- Carries one drive wheel's gearmotor and lets it move up and down under a mobile robot.
- Datum: axle on the gearbox's face; heights from the axle at ride height.
- Gearbox: 40 pilot, four M6 threads on a 44 square. The wheel's inner face is 37.5 outward.
- Guides: two upright 16 rods, 176 apart, 18 outward from the gearbox face, each with a ball bush 28 across and 70 long.
- Springs round the bushes, 60 long as fitted, under the chassis at +93.5; up to 265 N each.
- Travel: 14 down, where it rests on hangers at -6.5, and 20 up, where a rubber buffer 40 high with an M8 x 12 stud meets the chassis. The bushes then rise into 30 holes in the chassis, open up to +103.5.
- Each bush can pass 20 N m into the carrier.
- 200 a year.

Both bushes must stay parallel or the unit sticks. So carrier and seats are one piece of 6061 plate, with both 28 mm seats bored in the same set-up.

The stops fix the heights. The arms' underside is at +7.5, to land on the hangers after 14 of droop. Their top is at +33.5, which suits springs and buffer alike. That gives seats 26 long for the bonded bushes, which stand out above.

The plate is 36 thick: 4 of wall each side of a bush, and 1.5 left to the wheel. The M6 heads are sunk 16 deep for the same reason, with 20 of metal under them.

The middle is 68 wide and reaches down to -34 to back the gearbox. Beside a bush only the two walls of 4 are left. All its 20 N m across them gives 20,000 / (8 x 26² / 6) = 22 MPa. Room for the bushes sets the size, not strength.

The model, in CadQuery:

```python
"""Wheel carrier. z runs outward along the axle from the gearbox's face, y is up."""

import cadquery as cq

CLEAR = {2: 2.4, 3: 3.4, 4: 4.5, 5: 5.5, 6: 6.6, 8: 9, 10: 11}
WHEEL_D = 125
AXLE_Z = WHEEL_D / 2
ROD_SPAN = 176
BUSH_D = 28
CARRIER_L = 214
CARRIER_W = 36
CARRIER_LOW = 70
CARRIER_HIGH = 96
BUMP_STOP_STUD = (8, 12)
GEARBOX_HOLES = 44
GEARBOX_PILOT = 40
SIDES = (-1, 1)

GEARBOX_GRIP = 20
LOW = CARRIER_LOW - AXLE_Z
HIGH = CARRIER_HIGH - AXLE_Z
CARRIER_HALF = [(34, -34), (34, LOW), (CARRIER_L / 2, LOW), (CARRIER_L / 2, HIGH)]
CARRIER_OUTLINE = CARRIER_HALF + [(-u, v) for u, v in CARRIER_HALF[::-1]]

outer_face = cq.Workplane("XY", origin=(0, 0, CARRIER_W))
top_face = cq.Workplane("ZX", origin=(0, HIGH, CARRIER_W / 2))  # local y runs along x

# T-shaped body with rounded corners
piece = cq.Workplane("XY").polyline(CARRIER_OUTLINE).close().extrude(CARRIER_W)
piece = (
    piece.edges("|Z")
    .edges(cq.selectors.BoxSelector((-35, LOW - 1, 0), (35, LOW + 1, CARRIER_W)))
    .fillet(12)
)
piece = piece.edges("|Z and <Y").fillet(10)
piece = piece.edges("|Z and (<X or >X)").fillet(2)

# gearbox pilot and screws
piece = piece.copyWorkplane(outer_face).hole(GEARBOX_PILOT)
piece = (
    piece.copyWorkplane(outer_face)
    .rarray(GEARBOX_HOLES, GEARBOX_HOLES, 2, 2)
    .cboreHole(CLEAR[6], 11, CARRIER_W - GEARBOX_GRIP)
)

# bush seats
piece = (
    piece.copyWorkplane(top_face)
    .pushPoints([(0, i * ROD_SPAN / 2) for i in SIDES])
    .cskHole(BUSH_D, BUSH_D + 1, 90)
)

# bump stop thread, down into the pilot
piece = piece.copyWorkplane(top_face).hole(BUMP_STOP_STUD[0], HIGH - GEARBOX_PILOT / 2 + 0.5)

result = piece
```
